On a pool robot, two swinging latches hold the dirt tub to the deck. This piece carries one latch and its spring under the deck. Datum: the hinge axis, at the middle of the latch.

- Hinge pin: 2 x 30 mm, grooved over half its length, 2.15 mm over the ridges. It must stay put.
- Latch knuckle: 24 mm long, 5 mm across. Its tail reaches 8.5 mm inboard and 13 mm up. It swings 25° open and must stop there.
- Spring: 8 mm outside, 6.2 mm inside, 24 mm long when shut, on a level axis 8.7 mm above the hinge, from the tail inboard. It pushes with 14 N shut, 20 N open.
- Deck: two bosses for 2.9 mm screws, 15 mm inboard and 20 mm to each side, faces 16.7 mm up. A rib at the same height crosses 33.7 mm inboard.
- Deck notch at the hinge: 31 mm wide. A filter lies 3.3 mm below the axis.
- Load: 50 N down on the pin.
- Chlorinated water; 100,000 a year.

Pin, spring and stop all react on each other, so one small box takes all three and leaves the deck's mould without side cores. PP-GF30 is stiff, takes up hardly any water and grips the pin.

Two cheeks, 30.6 mm over all, stand about 3 mm thick beside the knuckle. Their holes are 1.97 mm, so the pin's grooved end bites. The pin's load on them is 25 N / (2 x 3) = 4 MPa.

The pin pulls 15 mm outboard of the screws, so the bracket wants to tip. Its back wall runs inboard to the deck's rib and bears there: 50 x 15 / 18.7 = 40 N. The two screws then share 90 N, through lugs 2.5 mm thick.

The same back wall is the spring's seat, with a tapered 5.6 mm peg inside the coil. Two small blocks between the cheeks meet the latch's tail at 25°. The underside ends 2.5 mm below the axis, clear of the filter.

The part in CadQuery (millimetres):

```python
"""Latch bracket, placed as in the robot: x runs outboard and z up, and the hinge axis lies along y at x = 130.5, z = 71.3."""

import math
import cadquery as cq

THIN_WALL = 2.5
DRAFT = 1
SMALL, SCREW, BIG = 2.2, 2.9, 3.5  # thread-forming screws
CLEAR = {SMALL: 2.7, SCREW: 3.2, BIG: 3.9}
PIN_SEAT = 1.97  # for a grooved pin that measures 2.15 over its ridges
HINGE_X = 130.5
HINGE_Z = 71.3
KNUCKLE_R = 2.5
KNUCKLE_L = 24
LATCH_SWING = 25
TAIL_X, TAIL_TOP, SPRING_Z, SPRING_SEAT_X, PEG_D = 122, 84.3, 80, 98, 5.6
BRACKET_W, BRACKET_TOP, BRACKET_SCREW = 30.6, 88, (115.5, 20)


def prism(width, length, z0, z1, draft=DRAFT, radius=0):
    """A rectangle at z0, narrowing by the draft on its way to z1."""
    by = abs(z1 - z0) * math.tan(math.radians(draft))
    start = cq.Sketch().rect(width, length)
    end = cq.Sketch().rect(width - 2 * by, length - 2 * by)
    if radius:
        start = start.vertices().fillet(radius)
        end = end.vertices().fillet(radius - by)
    return (
        cq.Workplane("XY", origin=(0, 0, z0))
        .placeSketch(start, end.moved(cq.Location(cq.Vector(0, 0, z1 - z0))))
        .loft(ruled=True)
    )


swing = math.radians(LATCH_SWING)
stop_x = HINGE_X + (TAIL_X - HINGE_X) * math.cos(swing) - (TAIL_TOP - HINGE_Z) * math.sin(swing)
back, foot = SPRING_SEAT_X - THIN_WALL, HINGE_Z - KNUCKLE_R

bracket = (
    cq.Workplane("XZ")
    .moveTo(back, BRACKET_TOP)
    .lineTo(back + 0.2, SPRING_Z - 5)
    .lineTo(BRACKET_SCREW[0], foot)
    .lineTo(HINGE_X, foot)
    .threePointArc((HINGE_X + KNUCKLE_R, HINGE_Z), (HINGE_X, HINGE_Z + KNUCKLE_R))
    .lineTo(HINGE_X - 3, HINGE_Z + KNUCKLE_R)
    .lineTo(TAIL_X, BRACKET_TOP)
    .close()
    .extrude(BRACKET_W, both=True)
)
bracket = bracket.intersect(prism(300, BRACKET_W + 0.3, BRACKET_TOP, foot - 1, 0.6))
bracket = bracket.cut(
    prism(60, KNUCKLE_L + 0.3, BRACKET_TOP, foot - 1, -0.6).translate((SPRING_SEAT_X + 30.08, 0, 0))
)

# stops for the tail
stop = prism(THIN_WALL, 4, BRACKET_TOP, SPRING_Z - 2, 0.6).translate((stop_x - 1.2, KNUCKLE_L / 2 - 1, 0))
bracket = bracket.union(stop).union(stop.mirror("XZ"))

# screw ears
ear = prism(8, 10, BRACKET_TOP, BRACKET_TOP - THIN_WALL, radius=2).translate(
    (BRACKET_SCREW[0], BRACKET_SCREW[1] - 1, 0)
)
bracket = bracket.union(ear).union(ear.mirror("XZ"))
holes = (
    cq.Workplane("XY", origin=(0, 0, BRACKET_TOP))
    .pushPoints([(BRACKET_SCREW[0], -BRACKET_SCREW[1]), BRACKET_SCREW])
    .circle(CLEAR[SCREW] / 2)
    .extrude(-THIN_WALL)
)
bracket = bracket.cut(holes)

# spring peg
peg = cq.Workplane("YZ", origin=(SPRING_SEAT_X - 0.5, 0, SPRING_Z)).circle(PEG_D / 2).extrude(3, taper=12)
bracket = bracket.union(peg)

# pin seats, each with a lead-in
lead = 0.3
seat = (
    cq.Workplane("XY", origin=(HINGE_X, 0, HINGE_Z))
    .polyline(
        [
            (0, BRACKET_W / 2),
            (PIN_SEAT / 2 + lead, BRACKET_W / 2),
            (PIN_SEAT / 2, BRACKET_W / 2 - lead),
            (PIN_SEAT / 2, KNUCKLE_L / 2),
            (0, KNUCKLE_L / 2),
        ]
    )
    .close()
    .revolve(360, (0, 0, 0), (0, 1, 0))
)
bracket = bracket.cut(seat).cut(seat.mirror("XZ"))

result = bracket
```
